- Holds a rowing machine's handle between sessions, and stops it each time the strap draws it home.
- Handle: a bar with a foam grip 38 mm across, lying across the machine, its axis 40.5 mm above a plastic cover that slopes up at 50°.
- The strap, 25 mm wide, leaves the middle of the bar up the slope, falling about 21° toward the cover. It pulls with 8 to 35 N and must not rub.
- Cover: 109 mm wide, flat from 27 mm below the handle's line to 37 mm above it, then curving gently away.
- Fixing points in the steel below: two M6 threads on the handle's line, 30 mm either side of the middle. Each screw has a 12 mm washer and a steel sleeve, 9 mm across, that stands 4 mm above the cover.
- Tired users let the handle fly back; it should land quietly.
- 3,000 a year.

The strap pulls the handle up the slope, so the stop belongs on the upper side and the user lifts the handle out over a low lower side.

For a quiet landing the whole rest is EPDM rubber, pressed in one piece. Its cradle has the grip's 19 mm radius. On the upper side two horns rise to 52.5 mm, well above the bar's axis; the lower lip ends at 30.5 mm. Between the horns is a gap about 31 mm wide, open down to 15 mm above the cover. The strap passes there some 12 mm above the gap's floor. A bar across would chafe it.

The rest is 84 mm wide at its base and hollow from below, with 4 mm walls that give when the handle strikes. Two posts stand round the screws. Each has a well for washer and head, 12.3 mm across at the bottom and slightly wider at the top, and a 4 mm floor with a 9 mm hole for the sleeve, which takes the screw's clamp in place of the rubber. The grip hides both wells.

The part in FreeCAD (millimetres):

```python
"""Handle rest."""

from math import radians, tan
import FreeCAD as App
import Part
from FreeCAD import Vector

SKIN = 2.5
DRAFT = 0.6
TOP_Z = 406
BEND_R = 105
BEND_Z = TOP_Z - BEND_R
MOUNT_D = 9
MOUNT_FLOOR = 4
STRAP_W = 25
HANDLE_N = 54
GRIP_D = 38
REST_W = 84
REST_SCREW = 30
DECK_Z = 415
BRACKET_T = 2
COVER_R = DECK_Z + BRACKET_T - BEND_Z
COVER_N = COVER_R - BEND_R
SIDES = (1, -1)  # left, right


def rectangle(length, width, z, at):
    """A rectangular wire centred on at, at height z."""
    x, y = at
    a, b = length / 2, width / 2
    return Part.makePolygon([
        Vector(x - a, y - b, z),
        Vector(x + a, y - b, z),
        Vector(x + a, y + b, z),
        Vector(x - a, y + b, z),
        Vector(x - a, y - b, z),
    ])


def block(length, width, low, high, taper=DRAFT, at=(0, 0)):
    """A drafted block that narrows from z = low to z = high."""
    shrink = abs(high - low) * tan(radians(taper))
    return Part.makeLoft([
        rectangle(length, width, low, at),
        rectangle(length - 2 * shrink, width - 2 * shrink, high, at),
    ], True, True)


def post(d, low, high, taper=DRAFT, at=(0, 0)):
    """A drafted pin that narrows from z = low to z = high."""
    height = abs(high - low)
    return Part.makeCone(
        d / 2,
        d / 2 - height * tan(radians(taper)),
        height,
        Vector(*at, low),
        Vector(0, 0, 1 if high > low else -1),
    )


REST_H = HANDLE_N - COVER_N - SKIN


def rest_body(less=0):
    """The cradle, or the room under it: x up the slope from the handle, z from the cover."""
    points = [
        (-25, -9),
        (38, -9),
        (36, 18),
        (24.5, REST_H + 12),
        (GRIP_D / 2 + 0.3, REST_H + 12),
        (GRIP_D / 2 - 0.2, REST_H - 4),
        (-GRIP_D / 2 + 1, REST_H - 10),
        (-24, REST_H - 10),
    ]
    section = Part.Face(Part.makePolygon([Vector(x, -REST_W, z) for x, z in points + points[:1]]))
    if less:
        section = section.makeOffset2D(-less, 2)  # sharp corners
    grip = Part.makeCylinder(GRIP_D / 2 + less, 2 * REST_W, Vector(0, -REST_W, REST_H), Vector(0, 1, 0))
    grip.rotate(Vector(0, 0, REST_H), Vector(0, 1, 0), -90)  # seam on top, clear of the cradle
    return (
        section.extrude(Vector(0, 2 * REST_W, 0))
        .cut(grip)
        .common(block(100, REST_W - 2 * less, 0, 60, taper=3))
        .cut(block(60 + 2 * less, STRAP_W + 7 + 2 * less, 60, 15 - less, taper=1, at=(30, 0)))  # open between the horns, since a bar across them would chafe the strap
    )


rest = rest_body().cut(rest_body(4))
for s in SIDES:
    rest = rest.fuse(post(20.5, REST_H - GRIP_D / 2 - 0.5, 0, 1, at=(0, s * REST_SCREW)))
for s in SIDES:
    rest = rest.cut(post(13.6, REST_H, MOUNT_FLOOR, 1, at=(0, s * REST_SCREW)))
for s in SIDES:
    rest = rest.cut(Part.makeCylinder(MOUNT_D / 2, MOUNT_FLOOR, Vector(0, s * REST_SCREW, 0)))

result = rest
Part.show(result)
```
